At both ends of a transformer coil, the innermost primary layer stops short of the clamps, and a part must carry the clamping force to its turns and keep them away from the earthed yoke. Taking the coil's middle and axis as datum, the layer is a rounded rectangle with a bore of 382 x 230 mm, 83 mm corners and a build of 4.5 mm; its turns end at 288 mm, the clamps bear at 323 mm and the yoke begins at 349 mm, with air ducts inside and outside the layer. Clamps press only the long upper and lower flats, over at least 50 mm, with about 710 N on this layer; at one end the line lead, 13.2 mm wide, leaves in a thicker sleeve under the 64 mm high front flat, 15 mm above the axis, and we use 900 a year at 220 °C.

The ring continues the layer's own section, 4.5 mm thick, so it presses the last turn squarely and closes neither duct. It is 35 mm long, from the last turn to the clamp, and that keeps the live turns 349 - 288 = 61 mm from the yoke.

Filament-wound GRP insulates and has fibres running round the ring. Its resin must be one rated for 220 °C, since common epoxies are good for only about 130 to 180 °C. A tube of this section is sawn into lengths, and the opening is then routed.

Under a clamp the stress is at most 710 / (50 × 4.5) = 3.2 MPa, so the thin wall is enough.

The lead needs a way out. A 56 mm opening is cut through the front flat, which carries no clamp, so no bearing area is lost. It leaves 4 mm of flat on each side, and the corners stay whole. The lead's upper edge is at 21.6 mm and the opening's at 28 mm, which leaves 6.4 mm for the sleeve. The opening is centred on the axis, so one pattern fits both ends and either way round.

The model, in CadQuery:

```python
"""Inner collar.

The origin is the ring's own middle, 305.5 mm along the axis from the coil's middle. x runs along the axis, and the front is at -y.
"""

import cadquery as cq

CENTRE_Y, CENTRE_Z = 108, 32
BORE_R, WALL, DUCT = 68, 4, 11
BUILDS = (4.5, 10, 4.5)  # one, two and one layer of the primary, from the inside out
COLLAR_L, COLLAR_GAPS = 35, (56, 24, 152)  # split rings, open where the leads come out
DUCT_R = [BORE_R + WALL + k * DUCT + sum(BUILDS[:k]) for k in range(len(BUILDS))]
LAYER_R = [r + DUCT for r in DUCT_R]
OUTER_TUBE_R = LAYER_R[-1] + BUILDS[-1]


def oval(r, half_length):
    """A block with the outline of the coil's layer with corner radius r."""
    return (
        cq.Workplane("YZ")
        .rect(2 * (CENTRE_Y + r), 2 * (CENTRE_Z + r))
        .extrude(half_length, both=True)
        .edges("|X")
        .fillet(r)
    )


def winding(r, build, half_length):
    return oval(r + build, half_length).cut(oval(r, half_length))


k = 0

gap = (
    cq.Workplane("YZ")
    .center(-(CENTRE_Y + OUTER_TUBE_R) / 2, 0)
    .rect(CENTRE_Y + OUTER_TUBE_R, COLLAR_GAPS[k])
    .extrude(COLLAR_L / 2, both=True)
)

result = winding(LAYER_R[k], BUILDS[k], COLLAR_L / 2).cut(gap)
```
